The bow of our underwater vehicle overhangs its frame, and two struts must keep it from nodding. Please design the strut; we need 24 a year.

Datum: the hull's axis at the rear face of the bow rib. Each strut runs straight aft from that face to the front face of the first arch rib, 159.5 mm behind. The pair lies 45 mm either side of the axis and 175 mm above it. Both ribs are 15 mm thick, with a 9 mm hole for an M8 screw on the strut's axis; the arch rib's hole is countersunk on its far side.

The worst load is 350 N per strut, pull or push: 30 kg of bow, jerked on the crane, plus thrust. Two foam slabs slide over the struts and are bored to suit. There is room for 30 mm diameter. It all floods with sea water.

The load is small, so the screws and the length decide this part. I take 20 mm round bar in 6061-T6, sawn to 159.5 mm with square ends, because the two end faces set the distance between the ribs.

Each end is tapped M8, 18 mm deep. A 30 mm screw passes 15 mm of rib and leaves 15 mm in the thread, nearly twice its diameter, without touching the bottom. The bar leaves 6 mm of metal round the thread. Stress there is 350 / 264 mm² = 1.3 MPa.

The outside stays plain from end to end, so that the foam slides on from either side. Anodising protects the bar in sea water. Both ends are alike, so it cannot be fitted the wrong way round.

The part in build123d (millimetres):

```python
"""Bow stay. The origin is on the strut's own axis, at the bow rib's rear face; z runs aft, so UP here means aft."""

from math import radians, tan
from typing import NamedTuple
from build123d import *

UP = (0, 0, 1)
DOWN = (0, 0, -1)
LOW = (Align.CENTER, Align.CENTER, Align.MIN)
PITCH = {3: 0.5, 4: 0.7, 5: 0.8, 6: 1, 8: 1.25, 10: 1.5, 16: 2}
TAP_DRILL = {3: 2.5, 4: 3.3, 5: 4.2, 6: 5, 8: 6.8, 10: 8.5, 16: 14}
MOUTH_Y = 415
PLATE = 15
BOW_RIB_Y = MOUTH_Y - 1 - PLATE
FOAM_T = 104
FOAM_BAYS = (2, 3, 2)
FIRST_RIB = 581
RIBS = [FIRST_RIB + sum(n * FOAM_T + PLATE for n in FOAM_BAYS[:k]) for k in range(3)]
STAY_D = 20


class Bore(NamedTuple):
    """A drilled hole: its mouth, the way out of it, the drill and its depth; tapped or countersunk if given."""
    at: tuple
    out: tuple
    d: float
    depth: float
    tap: float = 0
    tap_depth: float = 0
    sink: float = 0
    pitch: float = 0
    through: bool = False

    def seat(self, lift=0):
        return facing(Vector(self.at) + Vector(self.out) * lift, self.out)


def facing(at, way):
    return Location(Plane(at, z_dir=way))


def tapped(at, out, m, deep):
    return Bore(at, out, TAP_DRILL[m], deep + 2.5 * PITCH[m], m, deep)


def drill(bores):
    """Cuts the holes from the part being built."""
    tools = []
    for b in bores:
        r, top = b.d / 2, (b.tap or b.d) / 2
        side = [(b.sink / 2, 0), (top, top - b.sink / 2)] if b.sink else [(top, 0)]
        side += [(top, -b.tap_depth), (r, -b.tap_depth)] if b.tap else []
        outline = Wire.make_polygon([(x, 0, z) for x, z in [(0, 0), *side, (r, -b.depth), (0, -b.depth - r * tan(radians(31)))]])
        tools.append(b.seat() * Solid.revolve(Face(outline), 360, Axis.Z))
    add(tools, mode=Mode.SUBTRACT)


RAIL_FRONT = BOW_RIB_Y + PLATE
STAY_L = RIBS[0] - PLATE / 2 - RAIL_FRONT
STAY_HOLES = [tapped((0, 0, z), way, 8, 18) for z, way in ((0, DOWN), (STAY_L, UP))]

with BuildPart() as stay:
    Cylinder(STAY_D / 2, STAY_L, align=LOW)
    drill(STAY_HOLES)

result = stay.part
```
